A sapphire valve disc is pressed forward by springs and turned by a gearbox; this part links the three. Datum: the plane where the springs push, z = 0, z forward on the axis, y up (mm).

- Disc: 16 diameter, its back at z 4.2, driven by two 2 mm pins standing out 1, on radius 5.5 at 195 and 345°.
- Springs: bore 8.2, outside 16, pushing with 130 N.
- Housing: bore 17 round z 0 to 4.2; a bush of 8 bore, z -10.3 to -7.8.
- An O-ring, 14 x 1.5 FKM, turns with the part and must keep reagent leaks from the springs.
- Gearbox shaft: ends at z -10.8, with a slot across it, 3 wide and 4 deep, its middle 0.8 above the axis.
- Torque 0.44 N m in use, 1.5 N m peak. The part must slide freely along the axis.
- Annual need: 1,500.

Reagent may reach the front of this part, and the O-ring must seal on a smooth groove, so it is turned from 303 stainless.

A piston of 16.9 fills the 17 bore with 0.05 on each side. Its groove, 14.3 at the root and 2 wide, stretches the ring by 2% and squeezes it by about 9%. That is light, as suits a seal that turns and must not hold the springs back.

The pin seats are blind, so nothing can leak past the ring through them. At radius 5.5 they stay inside the groove's root.

The 7.97 stem guides the springs and runs in the bush. It ends in a tang, 2.97 wide and 4 long, with the slot's 0.8 offset, so the valve can be coupled in one position only. The tang stops 0.5 short of the slot's floor, which leaves the springs free to set the disc's pressure.

The model, in CadQuery:

```python
"""Rotor carrier. Origin: the shoulder that the disc springs push on."""

import math
import cadquery as cq

LEAD_IN = 0.3
SLIP = 0.03
DRILL_POINT, REAM_STOCK, REAM_ROOM = 140, 0.2, 0.6
EAR_Y = 11.5
SPIGOT_L = 1.5
TANG_W, TANG_L, TANG_OFFSET = 3, 4, 0.8  # off the axis, so that the valve goes on one way only
SEAT_NECK_L = 8
SEAT_L = EAR_Y + SEAT_NECK_L
CAVITY_D = 17
HEAD_SPIGOT_L = 2
LAND_SINK = 0.04  # how far the valve head's raised lands sink into the gasket between head and discs
DISC_T = 2
GASKET_T = 0.5
PIN_D = 2
PIN_SEAT = 2
PIN_AT = (345, 195)  # so placed that the disc does not fit half a turn round
STEM_D, PISTON_L, ROTOR_PIN_R = 8, 4.2, 5.5  # the rotor's pins stand inside the O-ring's groove
SEAL_ROOT_D = 14.3
SEAL_W = 2
STATOR_Z = SEAT_L - HEAD_SPIGOT_L + LAND_SINK - GASKET_T - DISC_T
ROTOR_Z = STATOR_Z - DISC_T
PISTON_Z = ROTOR_Z - PISTON_L
STEM_END = -SPIGOT_L - PISTON_Z


def polar(radius, angle):
    return radius * math.cos(math.radians(angle)), radius * math.sin(math.radians(angle))


def turned(profile):
    """A solid of revolution about z through (radius, z) points."""
    return cq.Workplane("XZ").polyline(profile).close().revolve(360, (0, 0, 0), (0, 1, 0))


def drill_point(d):
    return d / 2 / math.tan(math.radians(DRILL_POINT / 2))


def stepped(d, length, core, depth, mouth):
    """A hole of diameter d, tapped or reamed over length in a drilled hole of diameter core."""
    return turned([(0, 0), (d / 2 + mouth, 0), (d / 2, -mouth), (d / 2, -length), (core / 2, -length), (core / 2, -depth), (0, -depth - drill_point(core))])


def reamed(d, length):
    return stepped(d, length, round(d - REAM_STOCK, 1), length + REAM_ROOM, LEAD_IN)


def rotor_carrier_profile():
    stem, piston, root, land = (STEM_D - SLIP) / 2, (CAVITY_D - 0.1) / 2, SEAL_ROOT_D / 2, (PISTON_L - SEAL_W) / 2
    tip = STEM_END - TANG_L
    return [(0, tip), (stem - LEAD_IN, tip), (stem, tip + LEAD_IN), (stem, 0), (piston - 0.2, 0), (piston, 0.2), (piston, land), (root, land), (root, land + SEAL_W),
            (piston, land + SEAL_W), (piston, PISTON_L), (0, PISTON_L)]


carrier = turned(rotor_carrier_profile())
for a in PIN_AT:  # blind, so that nothing passes the O-ring by
    carrier = carrier.cut(reamed(PIN_D, PIN_SEAT).translate((*polar(ROTOR_PIN_R, a), PISTON_L)))

# the tang
half = (TANG_W - SLIP) / 2
beside_tang = (
    cq.Workplane("YZ", origin=(0, TANG_OFFSET, STEM_END))
    .polyline([(half - LEAD_IN, -TANG_L), (half, LEAD_IN - TANG_L), (half, 0), (STEM_D, 0), (STEM_D, -TANG_L)])
    .close()
    .extrude(STEM_D, both=True)
)
carrier = carrier.cut(beside_tang).cut(beside_tang.mirror("XZ", (0, TANG_OFFSET, 0)))

result = carrier
```
